A learner's quadcopter needs a removable cage round each rotor to fend off a light brush with a wall. From the crossing of rotor and motor axes, with x outward along the arm and z up, the rotor is 76 mm across, its blades lie between z = 9 and 15, and its head ends at 15.4. The side toward the aircraft's body needs no protection.

The cage holds on the motor pod, 6.9 mm in radius, which has a block 5.2 mm wide out to x = 11. A slot in its end is 3.2 mm wide, from z = −3.2 to −1.5 and inward to x = 4.2. Each flank has a catch edge at x = −0.6. The owner pushes the cage on from outside and pulls it off by hand. It should weigh under 2 g; 800,000 are made a year.

The clip has to spring open at every fitting, so the whole cage is polypropylene, which bends without cracking and is light.

A half hoop of 44 mm inner radius leaves 6 mm beyond the blade tips and covers 170°. Three ribs, 1.5 mm thick, join it to two thin rings at z = 27.3, about 12 mm above the rotor's head, and to three flat spokes below. The inner side stays open, so one slide can fill the cage in the mould and leave there.

The spokes start from a clip round the pod. A tenon, 3.0 mm wide and 1.5 mm thick, enters the slot and carries the cage's weight. Two barbs, 0.75 mm deep, snap behind the catch edges. Their ramps stay slightly sprung and draw the guard home.

The price of thin bars is strength: I estimate that 2 to 3 N on the hoop pushes it into the rotor. That is enough for a brush, not for a crash.

CAD program (build123d, mm):

```python
"""Guard. Cage round one rotor. Its bars are flat toward the rotor, where one slide forms them."""

from math import cos, radians, sin, tan
from build123d import *

SLIGHT_DRAFT = 0.6  # degrees, on the ribs and the clip
KNUCKLE_HALF = 3.2
SEAM = -KNUCKLE_HALF
POD_R = 6.9
SOCKET_END = 11
SOCKET_HALF = 2.6
RIB_ANGLE, RIB_THICK = 85, 1.5
CAGE_INSIDE = [(35.9, -1.6), (44, 9.6), (44, 15.7), (35.2, 27.3)]  # radius, z
CAGE_OUTSIDE = [(37, -3.6), (45.9, 8.8), (45.9, 16.5), (36.5, 28.6)]
BUMPER = [(44, 7.6), (45, 6.8), (46.3, 8.6), (46.3, 16.7), (45.2, 18.2), (44.1, 17.3)]  # a little deeper than the rib
RING_RS, RING_BAR = (19.8, 33), 1.15
HOOP_Z, HOOP_HEIGHT, HOOP_THICK = 12.7, 1.3, 1.8
SPOKE_ROOT, SPOKE_END = 2.4, 1.5  # widths of a spoke
CLIP_THICK, CLIP_BOTTOM, CLIP_END, YOKE_HALF, YOKE_END = 1.2, -5, -2.5, 4, 12.4
TENON_END, TENON_HALF, TENON_LEAD, GUARD_PLAY = 5.2, 1.6, 0.4, 0.1  # the play is on each side, and above and below the tenon
CLIP_CATCH, CLIP_BARB, CLIP_RAMP = -0.6, 0.75, 58  # x, depth and angle of the barbs; the guard pulls off with 6 N
CLIP_PRESET = 0.15  # the barbs' ramps are drawn so far into their catches: the jaws stay sprung and draw the guard home


def level(z):
    return Plane.XY.offset(z)


def toward(angle, length=1):
    return Vector(length * cos(radians(angle)), length * sin(radians(angle)))


def pad(corners, z0, z1, draft=SLIGHT_DRAFT, radius=0):
    """An outline at z0 that is drawn toward z1 and narrows on its way."""
    area = sum(a[0] * b[1] - a[1] * b[0] for a, b in zip(corners, [*corners[1:], corners[0]]))
    with BuildPart() as body:
        with BuildSketch(level(z0)) as plan:
            Polygon(*corners[::1 if area > 0 else -1], align=None)
            if radius:
                fillet(plan.vertices(), radius)
        extrude(amount=abs(z1 - z0), taper=draft)
    return body.solid() if z1 > z0 else body.solid().mirror(level(z0))


def rib(x0, x1, y0, y1, z0, z1, draft=SLIGHT_DRAFT, radius=0):
    return pad([(x0, y0), (x1, y0), (x1, y1), (x0, y1)], z0, z1, draft, radius)


def across(corners, x0, x1):
    """A side view (y, z) that runs from x0 to x1."""
    with BuildSketch(Plane.YZ.offset(x0)) as side:
        Polygon(*corners, align=None)
    return Solid.extrude(side.sketch.face(), (x1 - x0, 0, 0))


def along(corners, y0, y1):
    """A front view (x, z) that runs from y0 to y1."""
    with BuildSketch(Plane.XZ.offset(-y0)) as front:
        Polygon(*corners, align=None)
    return Solid.extrude(front.sketch.face(), (0, y1 - y0, 0))


(foot_r, floor), _, (hoop_r, _), (_, ceiling) = CAGE_INSIDE
under, low = CAGE_OUTSIDE[0][1], SEAM + GUARD_PLAY  # of the spokes, and of tenon and barbs
flank = [(RIB_THICK / 2 - abs(z) * tan(radians(SLIGHT_DRAFT)), HOOP_Z + z) for z in (-20, 0, 20)]  # the ribs thin both ways from the hoop
flanks = [*flank, *[(-y, z) for y, z in flank[::-1]]]
with BuildPart() as guard:
    for r in RING_RS:
        with BuildSketch(Plane.XZ) as bar:
            with Locations((r, ceiling + RING_BAR / 2)):
                Rectangle(RING_BAR, RING_BAR)
            fillet(bar.vertices().group_by(Axis.Y)[-1], 0.45)
        revolve(axis=Axis.Z)
    with BuildSketch(Plane.XZ.rotated((0, 0, -RIB_ANGLE))) as bar:
        with Locations((hoop_r + HOOP_THICK / 2 + 0.02, HOOP_Z)):
            Rectangle(HOOP_THICK, HOOP_HEIGHT)
        fillet(bar.vertices().group_by(Axis.X)[-1], 0.5)
    revolve(axis=Axis.Z, revolution_arc=2 * RIB_ANGLE)
    add(rib(-RING_RS[1], -RING_RS[0], -RING_BAR / 2, RING_BAR / 2, ceiling, ceiling + RING_BAR - 0.1, 0))
    for angle in (-RIB_ANGLE, 0, RIB_ANGLE):
        with BuildPart():
            with BuildSketch(Plane.XZ.rotated((0, 0, angle))):
                Polygon((foot_r - 1, under), *CAGE_OUTSIDE, (RING_RS[0], CAGE_OUTSIDE[-1][1]), (RING_RS[0], ceiling), *CAGE_INSIDE[::-1], (foot_r - 1, floor), align=None)
                Polygon(*BUMPER, align=None)
            extrude(amount=RIB_THICK, both=True)
            add(across(flanks, 0, 2 * hoop_r).rotate(Axis.Z, angle), mode=Mode.INTERSECT)
        root, end, aside = toward(angle, POD_R + CLIP_THICK / 2 if angle else YOKE_END - 0.5), toward(angle, foot_r - 0.2), toward(angle + 90, 0.5)
        add(pad([tuple(at + aside * width)[:2] for at, width in ((root, SPOKE_ROOT), (root, -SPOKE_ROOT), (end, -SPOKE_END), (end, SPOKE_END))], floor, under, 0))
    # clip round the pod and its socket; the tenon carries the cage, and the barbs catch in the pod's wall
    inner, half = POD_R + GUARD_PLAY, TENON_HALF - GUARD_PLAY
    with BuildSketch(level(floor)):
        for r, yoke_end, yoke_half, mode in ((inner + CLIP_THICK, YOKE_END, YOKE_HALF, Mode.ADD), (inner, SOCKET_END, SOCKET_HALF + GUARD_PLAY, Mode.SUBTRACT)):
            Circle(r, mode=mode)
            Rectangle(yoke_end, 2 * yoke_half, align=(Align.MIN, Align.CENTER), mode=mode)
            Rectangle(r, 2 * r, align=(Align.MAX, Align.CENTER), mode=mode)
        split(bisect_by=Plane.YZ.offset(CLIP_END))
    extrude(amount=CLIP_BOTTOM - floor, taper=SLIGHT_DRAFT)
    tenon = [(TENON_END, half - 0.5), (TENON_END + 0.6, half), (SOCKET_END + 0.5, half)]
    with BuildPart():
        add(pad([*tenon, *[(x, -y) for x, y in tenon[::-1]]], floor, low, 0))
        add(along([(TENON_END, floor - TENON_LEAD), (TENON_END + 2 * TENON_LEAD, floor), (YOKE_END, floor),
                   (YOKE_END, low), (TENON_END + 2 * TENON_LEAD, low), (TENON_END, low + TENON_LEAD)], -half, half), mode=Mode.INTERSECT)
    crest, back, catch = POD_R - CLIP_BARB, inner + 0.2, CLIP_CATCH + CLIP_PRESET
    ramp = catch - CLIP_BARB / tan(radians(CLIP_RAMP))
    barb = [(catch, back), (catch, POD_R), (ramp, crest), (ramp - 0.2, crest), (CLIP_END + 0.1, inner), (CLIP_END + 0.1, back)]
    add([pad([(x, side * y) for x, y in barb], floor, low, 0) for side in (1, -1)])

result = guard.part
```
